Design the cover that closes the rear of an outdoor turbine generator to IP54, carries the shaft's thrust bearing, and lets out three leads through an M16 × 1.5 gland and takes an earth conductor on an M5 screw; we build 1,500 a year. From its joint with the housing (bore 160 H7, eight M8 threads on 176 mm from 22.5° off horizontal), the 62 × 16 mm bearing runs from 11 mm inside to 5 mm outside, held by a clamp ring with three M5 threads on 74 mm; the shaft ends 10 mm outside, and the coil heads, a ring from 104 to 148 mm across with its outer edge bevelled 6 mm radially and 9 mm axially, stop 5.5 mm inside and need that gap, though sleeved wire joints 35° either side of the top, at radii of 55 to 65 mm, reach 0.5 mm outside. The bearing brings 560 N outward and 340 N radially, its rotor has a 1 mm gap, and the lower four screws, on 16 mm washers, also hold a foot against 57 N m.

A bearing hub, a lead outlet and a thin flange in one piece call for a casting, and 1,500 a year pays for a die. I use aluminium A356, gravity die cast with 3° of draft. The spigot, 159.96 mm across, and the 62 H7 bearing seat are turned in one chucking, which keeps the rotor central.

The seat is 15.8 mm deep, so the bearing stands 0.2 mm proud and the ring clamps it. The ring's three screws pass right through the cover, so sealant under their heads keeps the water out. A recess 53 mm across and 7 mm deep clears the shaft's end by 2 mm and leaves a shoulder for the outer ring. The 4 mm web sees 560 × 33 / (283 × 4² / 6) = 24 MPa at the boss.

Outside 160 mm the rim is 5 mm thick and turned flat for washers and foot. At the top, a curved room 9 mm deep takes the joints and leads, under 7 mm of wall for the gland's thread. The earth lug joins the boss, which feeds it as it freezes.

The part in FreeCAD (millimetres):

```python
"""Rear cover. z = 0 lies on the housing's end."""

import math
import FreeCAD as App
import Part
from FreeCAD import Vector

BODY_D = 200
FRONT_RIM = 10
HOUSING_L = 120
REAR_RIM = 5
HOUSING_END = FRONT_RIM + HOUSING_L
LEAD_IN = 0.7
SCREW_HOLE = 9
SCREW_CIRCLE = 176
SCREWS = 8
SCREW_START = 180 / SCREWS
WASHER_D = 16
BOSS_H = 11
BOSS_BLEND_R = 15
RIM_R = 1
WEB_T = 4
LAND_BORE = SCREW_CIRCLE - WASHER_D  # the rear cover's turned ring, which bears the washers and the foot
SPIGOT_L, SPIGOT_BORE, SPIGOT_PLAY = 4, 156, 0.04  # the film of sealant on each joint face is left off
CAST_R, CAST_DRAFT, CAST_STOCK = 3, 3, 1.5  # fillets, degrees of draft, machining stock
REAR_HUB_D, REAR_HUB_L, REAR_BOSS_D = 87, 10.8, 90  # the bearing stands 0.2 out of the hub, so that the cap clamps it
CHUCK_STEP, CHUCK_L, CHUCK_R = 1, 6, 0.8  # what stays on the hub of the turned band that the lathe grips
REAR_BEARING = (30, 40.2, 62, 16)  # ISO 15 size 6206; it takes the thrust both ways
SEAT_CORNER_R = 0.4
REAR_BEARING_X = 119
REAR_BEARING_END = REAR_BEARING_X + REAR_BEARING[3]
REAR_SEAT_FLOOR = REAR_BEARING_END - HOUSING_END
RELIEF_D, RELIEF_DEPTH = 53, 7  # room for the shaft's tail; the shoulder bears the outer ring only
CAP_SCREWS, CAP_CIRCLE, CAP_START = 3, 74, 30
CAP_HOLE = 5.5
SMALL_SCREW, SMALL_CORE = (5, 8.5, 4), 4.2
CORE_D = 160
GLAND_R = 60.5
GLAND_D = 16
GLAND_WALL = 7
OUTLET_W, OUTLET_ROOM_W, OUTLET_ARC = 31, 23, 90  # a curved room for the joints and leads
EARTH_R, EARTH_ANGLE, EARTH_PAD_D = 50, 195, 16
EARTH_TAP = 9.5
EARTH_DRILL = 12


def polar(r, angle):
    return r * math.cos(math.radians(angle)), r * math.sin(math.radians(angle))


def lean(height):
    """How far a cast wall of that height stands off the square."""
    return height * math.tan(math.radians(CAST_DRAFT))


def revolved(*corners):
    """A round piece, from its half section through (r, z) or (r, z, corner radius)."""
    points = [Vector(corner[0], 0, corner[1]) for corner in corners]
    bends = []  # start, middle and end of each corner
    for i, corner in enumerate(corners):
        p = points[i]
        if len(corner) == 2:
            bends.append((p, None, p))
            continue
        radius = corner[2]
        back = (points[i - 1] - p).normalize()
        ahead = (points[(i + 1) % len(points)] - p).normalize()
        half = back.getAngle(ahead) / 2
        reach = radius / math.tan(half)
        middle = p + (back + ahead).normalize() * (radius / math.sin(half) - radius)
        bends.append((p + back * reach, middle, p + ahead * reach))
    edges = []
    for i, (start, middle, end) in enumerate(bends):
        if middle is not None:
            edges.append(Part.Arc(start, middle, end).toShape())
        edges.append(Part.LineSegment(end, bends[(i + 1) % len(bends)][0]).toShape())
    return Part.Face(Part.Wire(edges)).revolve(Vector(0, 0, 0), Vector(0, 0, 1), 360)


def arc_outline(z, arcs):
    """A closed outline of arcs (centre, radius, from angle, to angle), with straight lines across the gaps."""
    bends = []
    for (x, y), r, start, end in arcs:
        bends.append([Vector(x, y, z) + Vector(*polar(r, angle), 0) for angle in (start, (start + end) / 2, end)])
    edges = []
    for i, bend in enumerate(bends):
        edges.append(Part.Arc(*bend).toShape())
        following = bends[(i + 1) % len(bends)][0]
        if (following - bend[2]).Length > 1e-6:
            edges.append(Part.LineSegment(bend[2], following).toShape())
    return Part.Wire(edges)


def corner_angle(a, b, opposite):
    """The angle between the sides a and b of a triangle."""
    return math.degrees(math.acos((a * a + b * b - opposite * opposite) / (2 * a * b)))


def edges_at(shape, *heights):
    """The edges that lie level at one of these heights, without the full circles."""
    return [e for e in shape.Edges if len(e.Vertexes) == 2
            and any(all(abs(v.Z - z) < 0.01 for v in e.Vertexes) for z in heights)]


def cast_trough(lip, web, hub_d, hub_end):
    """The inside of a cover as cast, from the spigot's end across the web to the hub's root."""
    return [(SPIGOT_BORE / 2, lip), (SPIGOT_BORE / 2 - lean(abs(lip - web)), web, CAST_R), (hub_d / 2 + lean(abs(hub_end - web)), web, CAST_R)]


def chuck_band(hub_d, hub_end):
    """From the hub's cast wall over its turned band to its end."""
    r, shoulder = hub_d / 2 - CHUCK_STEP, hub_end - math.copysign(CHUCK_L, hub_end)
    return [(hub_d / 2 + lean(CHUCK_L), shoulder), (r, shoulder, CHUCK_R), (r, hub_end)]


def outlet_shape(wide, z):
    first, last = 90 - OUTLET_ARC / 2, 90 + OUTLET_ARC / 2
    return arc_outline(z, [
        ((0, 0), GLAND_R + wide / 2, first, last),
        (polar(GLAND_R, last), wide / 2, last, last + 180),
        ((0, 0), GLAND_R - wide / 2, last, first),
        (polar(GLAND_R, first), wide / 2, first - 180, first),
    ])


def pad_shape(inset, z):
    """Bearing boss, lead outlet and earth lug in one outline, drawn in by the inset."""
    first, last = 90 - OUTLET_ARC / 2, 90 + OUTLET_ARC / 2
    boss, outlet, lug = REAR_BOSS_D / 2, OUTLET_W / 2, EARTH_PAD_D / 2
    # Blends between the boss and the outlet's ends
    blend_at = boss + BOSS_BLEND_R
    side = first - corner_angle(GLAND_R, blend_at, outlet + BOSS_BLEND_R)
    sweep = corner_angle(blend_at, outlet + BOSS_BLEND_R, GLAND_R)
    # Blends between the boss and the lug
    lug_blend_r = EARTH_PAD_D / 4
    lug_blend_at = boss + lug_blend_r
    spread = math.degrees(math.asin((lug + lug_blend_r) / lug_blend_at))
    before, after = EARTH_ANGLE - spread, EARTH_ANGLE + spread
    return arc_outline(z, [
        (polar(blend_at, side), BOSS_BLEND_R + inset, side + 180, side + 180 - sweep),
        (polar(GLAND_R, first), outlet - inset, side - sweep, first),
        ((0, 0), GLAND_R + outlet - inset, first, last),
        (polar(GLAND_R, last), outlet - inset, last, 180 - side + sweep),
        (polar(blend_at, 180 - side), BOSS_BLEND_R + inset, sweep - side, -side),
        ((0, 0), boss - inset, 180 - side, before),
        (polar(lug_blend_at, before), lug_blend_r + inset, before + 180, EARTH_ANGLE + 90),
        (polar(EARTH_R, EARTH_ANGLE), lug - inset, EARTH_ANGLE - 90, EARTH_ANGLE + 90),
        (polar(lug_blend_at, after), lug_blend_r + inset, EARTH_ANGLE - 90, after - 180),
        ((0, 0), boss - inset, after, side + 360),
    ])


def rear_cover_body(body):
    """The round body with its pads as cast, before they are faced."""
    top = REAR_RIM + BOSS_H + CAST_STOCK
    # Bearing boss, lead outlet and the earth screw's lug are one pad, so that the boss feeds the lug as it freezes
    pads = Part.makeLoft([pad_shape(0, WEB_T), pad_shape(lean(top - WEB_T), top)], True, True)
    body = body.fuse(pads).removeSplitter()
    body = body.makeFillet(CAST_R, edges_at(body, WEB_T, top))
    # The room in which the joints lie and the leads turn toward the gland
    ceiling = REAR_RIM + BOSS_H - GLAND_WALL
    room = Part.makeLoft([outlet_shape(OUTLET_ROOM_W, 0), outlet_shape(OUTLET_ROOM_W - 2 * lean(ceiling), ceiling)], True, True)
    body = body.cut(room)
    return body.makeFillet(CAST_R / 2, edges_at(body, 0, ceiling))


def tail_room():
    """The cast hollow behind the rear bearing's shoulder."""
    floor = REAR_SEAT_FLOOR + RELIEF_DEPTH
    return [(RELIEF_D / 2, REAR_SEAT_FLOOR), (RELIEF_D / 2 - lean(RELIEF_DEPTH), floor, CAST_R), (0, floor)]


spigot, seat, top = (CORE_D - SPIGOT_PLAY) / 2, REAR_BEARING[2] / 2, REAR_RIM + BOSS_H
# Web, land, rim, spigot and bearing hub
body = rear_cover_body(revolved((0, WEB_T), (LAND_BORE / 2 - REAR_RIM + WEB_T, WEB_T), (LAND_BORE / 2, REAR_RIM), (BODY_D / 2, REAR_RIM, RIM_R),
                                (BODY_D / 2, 0), (spigot, 0, SEAT_CORNER_R), (spigot, LEAD_IN - SPIGOT_L), (spigot - LEAD_IN, -SPIGOT_L),
                                *cast_trough(-SPIGOT_L, 0, REAR_HUB_D, -REAR_HUB_L), *chuck_band(REAR_HUB_D, -REAR_HUB_L), (0, -REAR_HUB_L)))
cover = body.cut(Part.makeCylinder(BODY_D / 2, 2 * CAST_STOCK, Vector(0, 0, top)))
# Blind bearing seat H7
cover = cover.cut(revolved((0, -REAR_HUB_L), (seat + LEAD_IN, -REAR_HUB_L), (seat, LEAD_IN - REAR_HUB_L), (seat, REAR_SEAT_FLOOR, SEAT_CORNER_R),
                           *tail_room()))

holes = []
for i in range(CAP_SCREWS):
    x, y = polar(CAP_CIRCLE / 2, CAP_START + i * 360 / CAP_SCREWS)
    holes.append(Part.makeCylinder(CAP_HOLE / 2, REAR_HUB_L + top + 2, Vector(x, y, -REAR_HUB_L - 1)))
for i in range(SCREWS):
    x, y = polar(SCREW_CIRCLE / 2, SCREW_START + i * 360 / SCREWS)
    holes.append(Part.makeCylinder(SCREW_HOLE / 2, REAR_RIM + 2, Vector(x, y, -1)))
holes.append(Part.makeCylinder(GLAND_D / 2, GLAND_WALL + 2, Vector(0, GLAND_R, top - GLAND_WALL - 1)))  # tapped M16 x 1.5
x, y = polar(EARTH_R, EARTH_ANGLE)
earth_tap = Part.makeCylinder(SMALL_SCREW[0] / 2, EARTH_TAP, Vector(x, y, top - EARTH_TAP))
earth_drill = Part.makeCylinder(SMALL_CORE / 2, EARTH_DRILL, Vector(x, y, top - EARTH_DRILL))
holes.append(earth_tap.fuse(earth_drill))  # tapped M5
for hole in holes:
    cover = cover.cut(hole)

result = cover.removeSplitter()
Part.show(result)
```
